This mast holds one rotor's shaft and motor on a flying toy. Datum: the shaft's axis is z; x points to the toy's middle, y to its face.

- Acetal shaft, 1.8 mm, swelling to 2.1 below a 2.6 mm thrust collar whose top rests at z 92.3. Up to 5,200 rpm, 0.20 N lift.
- Gear hub on the shaft, top at z 20.2 at rest; it takes the lift.
- Motor 7.0 x 16.6 at y 8.375 (±0.05), front face at z 21.8 pointing down, nose 2.4 x 0.5.
- Shell posts, 2.8 mm, end at y -1.2; tubes behind have rims at y -2.3 and 2.8 mm cups, 0.7 deep. Both at (x 5.20, z 35.27) and (x -6.32, z 23.00), with 1.4 mm screws through.
- Shell slots, z 41 to 44.6, y -2.5 to 1.1: x -1.3 to 1.4 and 4.8 to 6.9.
- Another rotor sweeps to x 7.0 near z 75.
- Dry to damp rooms; 1 m falls.
- 300,000 a year.

Holding shaft and motor in one piece fixes the gear centres in the mould. I use PA6: it is tough in falls and runs well against acetal. It is moulded flat, with slides for the bores.

A 2.1 mm spine behind the shaft and a 1.5 mm inner rail, tied by rungs, make a light ladder. The rail's face is at x 5.3 near z 75, clear of the other rotor.

One tapered pin cores the collars and cap, so the bore widens from 2.0 to 2.25 mm. The foot bearing is 1.9 mm. Its underside is at z 21.0, which leaves 0.8 mm end play: in damp air PA6 gains about 0.6 % on the shaft, 0.43 mm over 71.3.

The motor's nose sits in a 2.45 mm hole that sets the mesh. Three crush ribs, 6.8 mm between them, grip the can.

Each eye has a cup for its post and a spigot for its tube, so the screw clamps all three.

The model, in FreeCAD:

```python
"""Long mast."""

import math
import FreeCAD as App
import Part
from FreeCAD import Vector

WALL = 0.9
SHUT_OFF = 3.5
LEAD_IN, POINT = 0.3, 35  # length, and angle on pins
PLAY, CLOSE_PLAY = 0.2, 0.1  # across a moulded fit, and across one that must locate or run true
UPPER_SCREW = (9, 48.5)
LOWER_SCREW = (14.8, 32.7)
POST_D = 2.8
SPIGOT_D = 2.6
SPIGOT = 0.7
SCREW_HOLE = 1.5
BOSS_DRAFT = 0.5
NIP, RIM_AIR = 0.04, 0.1  # the screws squeeze the eyes by NIP before the seam shuts, and the tubes' rims stay clear of them
APEX_Z = 14
LEAN = 23
CAP_AT = 92.3
SHAFT_D = 1.8
END_PLAY = 0.8  # between gear and foot bearing: room for the nylon mast to grow in damp air
FOOT_BORE, COLLAR_BORE, CAP_BORE = SHAFT_D + CLOSE_PLAY, SHAFT_D + PLAY, 2.25
LADDER_Y, LADDER_T = -1.2, 2  # middle and depth of the ladder, behind the shaft
RAIL_W, RAIL_R, RAIL_FOOT, RAIL_TIP, RAIL_KNEE = 1.5, 0.45, 6, 3.9, 43.6
RAIL_END = 90.2  # in the cap
SPINE_W, SPINE_R, SPINE_FRONT, SPINE_BACK, YOKE_FRONT = 2.1, 0.7, -0.8, -2.3, -1.1
CAP_T, CAP_R, CAP_REACH, STEP_R, STEP_L = 2.3, 2.5, 5.6, 1.8, 1.8  # the long mast's bearing steps down under its cap
CAP_W, CAP_CORNER, CAP_EDGE, RUNG_DEEP, COLLAR_R = 2.8, 0.9, 0.4, 1.7, 2
RUNGS = [(46.6, 2.4), (60, 2.3), (70.1, 1.2)]  # place, thickness
COLLARS = [(46.7, 3.8), (60, 4), RUNGS[2]]
LUGS = [(85.2, 0.7), (68.6, 0.5)]  # place, inboard
LUG_D = 2.2
EYE_OD, EYE_CUP = 4.2, 1.4
YOKE = [(4.2, 28.1), (4.2, 31), (5.9, 33.6), (4.3, 35.8), (1, 35.8), (-1, 35.8), (-4.2, 31), (-4.2, 28.1), (-3.5, 28.1), (-3.5, 30), (-0.5, 34.4), (3.4, 34.4), (3.5, 30), (3.5, 28.1)]
MODULE = 0.3
PINION_TEETH = 7
GEAR_TEETH = 49
CENTRES = MODULE * (PINION_TEETH + GEAR_TEETH) / 2 - CLOSE_PLAY / 4  # the teeth push the shaft to the far side of its bearing
GEAR_AT = 18.5
GEAR_HUB = (-4, 1.7)
MOTOR_D = 7
SOCKET_GRIP, NOSE_HOLE = (7.1, 6.8, 0.8), 2.45  # bore, size between its three crush ribs, and a rib's diameter; the motor's nose in its hole sets the mesh
SOCKET_WALL, SOCKET_FLOOR, SOCKET_DEEP, SOCKET_MOUTH, FOOT_L, FOOT_W = 0.65, 0.8, 8, 0.5, 2.6, 3.5
FOOT_AT = GEAR_AT + GEAR_HUB[1] + END_PLAY
MOTOR_AT = FOOT_AT + SOCKET_FLOOR
SOCKET_TOP = MOTOR_AT + SOCKET_DEEP


def slope(degrees):
    return math.tan(math.radians(degrees))


def outline(points):
    return Part.makePolygon(points + points[:1])


def rounds(places, d, start, end, taper=0):
    """Pins along y."""
    length, along_y = abs(end - start), Vector(0, end - start, 0)
    if taper:
        return [Part.makeCone(d / 2, d / 2 - length * slope(taper), length, Vector(x, start, z), along_y) for x, z in places]
    return [Part.makeCylinder(d / 2, length, Vector(x, start, z), along_y) for x, z in places]


def spigots(places, d, start, end, edge=LEAD_IN):
    """Drafted pins along y that end in a point of diameter d."""
    shoulder = end + math.copysign(edge, start - end)
    return rounds(places, d, shoulder, start, -BOSS_DRAFT) + rounds(places, d, shoulder, end, POINT)


def cups(places, d, mouth, floor):
    """Holes along y with a lead-in."""
    shoulder = mouth + math.copysign(LEAD_IN, floor - mouth)
    return rounds(places, d, shoulder, floor) + rounds(places, d, shoulder, mouth, -POINT)


def on_mast(x, z):
    """A point of the figure's right side, as inboard and along the shaft."""
    c, s = math.cos(math.radians(LEAN)), math.sin(math.radians(LEAN))
    return (z - APEX_Z) * s - x * c, (z - APEX_Z) * c + x * s


def slot(r, z, length):
    """A rounded bar along z, around the shaft and the middle of the ladder."""
    a, b = Vector(r, 0, z), Vector(-r, 0, z)
    c, d = Vector(-r, LADDER_Y, z), Vector(r, LADDER_Y, z)
    wire = Part.Wire([
        Part.Arc(a, Vector(0, r, z), b).toShape(),
        Part.makeLine(b, c),
        Part.Arc(c, Vector(0, LADDER_Y - r, z), d).toShape(),
        Part.makeLine(d, a),
    ])
    return Part.Face(wire).extrude(Vector(0, 0, length))


def rail_section(u, along):
    """The inner rail's rounded outline, across the shaft."""
    x, y = RAIL_W / 2 - RAIL_R, LADDER_T / 2 - RAIL_R
    arcs = [
        Part.makeCircle(RAIL_R, Vector(u + i * x, LADDER_Y + j * y, along), Vector(0, 0, 1), angle, angle + 90)
        for i, j, angle in ((1, 1, 0), (-1, 1, 90), (-1, -1, 180), (1, -1, 270))
    ]
    edges = []
    for arc, following in zip(arcs, arcs[1:] + arcs[:1]):
        edges += [arc, Part.makeLine(arc.valueAt(arc.LastParameter), following.valueAt(following.FirstParameter))]
    return Part.Wire(edges)


def rail_at(along):
    """How far inboard of the shaft the inner rail lies."""
    return RAIL_FOOT + (RAIL_TIP - RAIL_FOOT) * max(along - RAIL_KNEE, 0) / (RAIL_END - RAIL_KNEE)


def turned(points, y=0):
    """A solid about an axis along z, from the radii and heights of its outside."""
    profile = [(0, points[0][1]), *points, (0, points[-1][1])]
    face = Part.Face(outline([Vector(r, y, z) for r, z in profile]))
    return face.revolve(Vector(0, y, 0), Vector(0, 0, 1), 360)


def shaft_way():
    """One bore through collars and cap, which widens upward and ends in the seat of the shaft's thrust collar."""
    return turned([(COLLAR_BORE / 2, collar_foot), (CAP_BORE / 2, top - CAP_T), (CAP_BORE / 2, top - LEAD_IN), (CAP_BORE / 2 + LEAD_IN, top)])


def cheek_top(back):
    """The socket's cheeks rise from its rim to the ladder, in y and z."""
    rim = CENTRES - MOTOR_D / 2 - SOCKET_WALL - PLAY
    return [(rim, SOCKET_TOP), (back, SOCKET_TOP + (rim - back) * slope(SHUT_OFF))]


top, eyes = CAP_AT, [on_mast(*UPPER_SCREW), on_mast(*LOWER_SCREW)]
collar_foot = COLLARS[0][0] - COLLARS[0][1] / 2
back = LADDER_Y - LADDER_T / 2
socket, lean = MOTOR_D / 2 + SOCKET_WALL, (CENTRES - back) * slope(BOSS_DRAFT)

# the motor's socket on two cheeks, and the foot bearing between them
sides = [(-socket, CENTRES), (-socket - lean, LADDER_Y), (-socket - lean, back), (socket + lean, back), (socket + lean, LADDER_Y), (socket, CENTRES)]
sides = [Vector(x, y, FOOT_AT) for x, y in sides]
crown = Part.Arc(sides[-1], Vector(0, CENTRES + socket, FOOT_AT), sides[0]).toShape()
part = Part.Face(Part.Wire(Part.makePolygon(sides).Edges + [crown])).extrude(Vector(0, 0, SOCKET_TOP + WALL - FOOT_AT))

above = [*cheek_top(back), (back, top), (2 * CENTRES, top), (2 * CENTRES, SOCKET_TOP)]
part = part.cut(Part.Face(outline([Vector(-MOTOR_D, y, z) for y, z in above])).extrude(Vector(2 * MOTOR_D, 0, 0)))

gap = [(-MOTOR_D / 2, back), (MOTOR_D / 2, back), (MOTOR_D / 2 - lean, CENTRES), (lean - MOTOR_D / 2, CENTRES)]
gap = Part.Face(outline([Vector(x, y, MOTOR_AT) for x, y in gap])).extrude(Vector(0, 0, SOCKET_TOP))
part = part.cut(gap.cut(Part.makeCylinder(socket, SOCKET_TOP, Vector(0, CENTRES, MOTOR_AT))))

foot_front = CENTRES - MOTOR_D / 2 + SOCKET_WALL / 2
foot = []
for y in (foot_front, back):
    inset = (foot_front - y) * slope(BOSS_DRAFT)
    x, z0, z1 = FOOT_W / 2 - inset, MOTOR_AT - SOCKET_FLOOR / 2 + inset, FOOT_AT + FOOT_L - inset
    foot.append(outline([Vector(-x, y, z0), Vector(x, y, z0), Vector(x, y, z1), Vector(-x, y, z1)]))
solids = [Part.makeLoft(foot, True, True)]

# yoke, and two eyes: a cup for the shell's post in front, a spigot for its tube behind
solids.append(Part.Face(outline([Vector(u, back, s) for u, s in YOKE])).extrude(Vector(0, YOKE_FRONT - back, 0)))
solids.append(Part.makeBox(-socket - eyes[1][0], YOKE_FRONT - back, eyes[1][1] + EYE_OD / 2 - PLAY - FOOT_AT, Vector(eyes[1][0], back, FOOT_AT)))
solids += rounds(eyes, EYE_OD, back, LADDER_Y + EYE_CUP)
solids += spigots(eyes, SPIGOT_D, back, back - RIM_AIR - SPIGOT - NIP)

# the spine behind the shaft, and the inner rail
for start, end, face in ((YOKE[4][1] - 1, collar_foot, YOKE_FRONT), (collar_foot, top - CAP_T, SPINE_FRONT)):
    spine = Part.makeBox(SPINE_W, face - SPINE_BACK, end - start, Vector(-SPINE_W / 2, SPINE_BACK, start))
    corners = [e for e in spine.Edges if e.BoundBox.ZLength > 1 and e.CenterOfMass.y < SPINE_BACK + 0.01]
    solids.append(spine.makeFillet(SPINE_R, corners))
rail = [rail_section(u, along) for along, u in ((eyes[0][1] + POST_D / 2, eyes[0][0]), (RAIL_KNEE, RAIL_FOOT), (RAIL_END, RAIL_TIP))]
solids.append(Part.makeLoft(rail, True, True))

# rungs, collars and the cap with the top bearing
for along, thick in RUNGS:
    solids.append(Part.makeBox(rail_at(along), RUNG_DEEP, thick, Vector(0, LADDER_Y - RUNG_DEEP / 2, along - thick / 2)))
for along, long in COLLARS:
    solids.append(slot(COLLAR_R, along - long / 2, long))
for along, u in LUGS:
    solids += rounds([(u, along)], LUG_D, SPINE_BACK + 0.1, YOKE_FRONT)
solids.append(slot(STEP_R, top - CAP_T - STEP_L, STEP_L))

arm = Part.makeBox(CAP_REACH, CAP_W, CAP_T, Vector(0, LADDER_Y - CAP_W / 2, top - CAP_T))
arm = arm.makeFillet(CAP_CORNER, [e for e in arm.Edges if e.BoundBox.ZLength > 1 and e.CenterOfMass.x > CAP_REACH - 0.01])
cap = slot(CAP_R, top - CAP_T, CAP_T).fuse(arm).removeSplitter()
solids.append(cap.makeFillet(CAP_EDGE, [e for e in cap.Edges if e.CenterOfMass.z > top - 0.01]))

part = part.multiFuse(solids).removeSplitter()

# bores; the shaft's point leads it into the foot bearing
bores = [shaft_way(), Part.makeCylinder(FOOT_BORE / 2, FOOT_L, Vector(0, 0, FOOT_AT))]

bore, grip, rib = SOCKET_GRIP
ribbed_bore = Part.makeCylinder(bore / 2, SOCKET_TOP, Vector(0, CENTRES, MOTOR_AT))
for angle in (90, 210, 330):
    x, y = (grip + rib) / 2 * math.cos(math.radians(angle)), (grip + rib) / 2 * math.sin(math.radians(angle))
    ribbed_bore = ribbed_bore.cut(Part.makeCylinder(rib / 2, SOCKET_TOP, Vector(x, CENTRES + y, MOTOR_AT)))
bores.append(ribbed_bore)

bores.append(turned([(NOSE_HOLE / 2, FOOT_AT), (NOSE_HOLE / 2, MOTOR_AT - PLAY), (NOSE_HOLE / 2 + PLAY, MOTOR_AT)], CENTRES))
bores.append(turned([(grip / 2 - 0.05, SOCKET_TOP - SOCKET_MOUTH), (bore / 2 + 0.1, SOCKET_TOP)], CENTRES))
bores += cups(eyes, POST_D + CLOSE_PLAY, LADDER_Y + EYE_CUP, LADDER_Y)
bores += rounds(eyes, SCREW_HOLE, LADDER_Y, back - 1)
for tool in bores:
    part = part.cut(tool)

result = part.removeSplitter()
Part.show(result)
```
